Two like plates, one near each end of a clamp's body, hold the shafts on which its jaws swing. Design the plate; 400 are needed a year.

Measure from the middle of the body's top face, y across and z up.
- The body is an open channel of 5 mm steel, 270 mm wide inside, with 10 mm inner bend radius. Its lower edges are at z = −95.
- The shafts are 20 mm across, at y = ±125 and z = −122.
- When the jaws grip, each shaft pushes this plate outward with 6.8 kN and down with 0.9.
- Two M6 screws for a depth stop pass through at y = 0, z = −57 and −83.
- Each shaft must run square through both plates.
- Concrete dust and damp.

Gripping tries to spread the two shafts, so the plate works as a tie whose pull lies below its body. In the middle, at the lower edge under the screw holes, pull and bending add up to about 95 MPa in 6 mm plate. S235 stands that.

The body is 269.6 mm wide, which leaves 0.2 mm a side for fitting into the channel. It is as deep as the channel, so it can be welded along three edges. Its upper corners are cut off by 10 mm to clear the bends.

Each shaft hangs below the channel in a lobe of 20 mm radius, with 10 mm of steel round the hole. The lobe's inner flank runs 60 mm towards the middle, because the outward push bends it there. Laser cutting makes the outline. The shaft holes start small, and both plates are reamed in line after welding.

The part in CadQuery (millimetres):

```python
"""End plate, drawn flat from the brief's datum: x runs across, y up and z through the thickness."""

import math
import cadquery as cq

WELD_GAP = 0.2  # each side, between the plate and the channel
CLEARANCE = {4: 4.5, 5: 5.5, 6: 6.6, 8: 9, 10: 11, 16: 17}  # ISO 273 holes
PIN_D = 20
HEAD_W = 280
HEAD_H = 95
HEAD_T, HEAD_BEND = 5, 10
END_PLATE_T = 6
END_PLATE_LOBE = 20
JAW_PIVOT = (125, -122)
REST_SCREW, REST_SCREWS = 6, (-57, -83)


def tangent_point(point, centre, r, side):
    """Where a line from the point touches the circle; side is 1 or -1."""
    way = math.atan2(point[1] - centre[1], point[0] - centre[0]) + side * math.acos(r / math.dist(point, centre))
    return (centre[0] + r * math.cos(way), centre[1] + r * math.sin(way))


def lug_outline(r, left, right):
    """A round nose about the origin that runs out tangent to the two corners of its foot."""
    return (
        cq.Workplane("XY")
        .moveTo(*left)
        .lineTo(*tangent_point(left, (0, 0), r, -1))
        .threePointArc((0, -r), tangent_point(right, (0, 0), r, 1))
        .lineTo(*right)
        .close()
    )


half, top = HEAD_W / 2 - HEAD_T - WELD_GAP, -HEAD_T
plate = (
    cq.Workplane("XY")
    .moveTo(0, (top - HEAD_H) / 2)
    .rect(2 * half, HEAD_H + top)
    .extrude(END_PLATE_T)
    .edges("|Z and >Y")
    .chamfer(HEAD_BEND)
)

corners = [(half - JAW_PIVOT[0], -HEAD_H - JAW_PIVOT[1]), (-3 * END_PLATE_LOBE, -HEAD_H - JAW_PIVOT[1])]
lug = lug_outline(END_PLATE_LOBE, *corners).extrude(END_PLATE_T).translate((*JAW_PIVOT, 0))
plate = plate.union(lug).union(lug.mirror("YZ", (0, 0, 0)))

plate = (
    plate.faces(">Z")
    .workplane(origin=(0, 0, 0))
    .pushPoints([JAW_PIVOT, (-JAW_PIVOT[0], JAW_PIVOT[1])])
    .hole(PIN_D)
)
plate = (
    plate.faces(">Z")
    .workplane(origin=(0, 0, 0))
    .pushPoints([(0, z) for z in REST_SCREWS])
    .hole(CLEARANCE[REST_SCREW])
)

result = plate
```
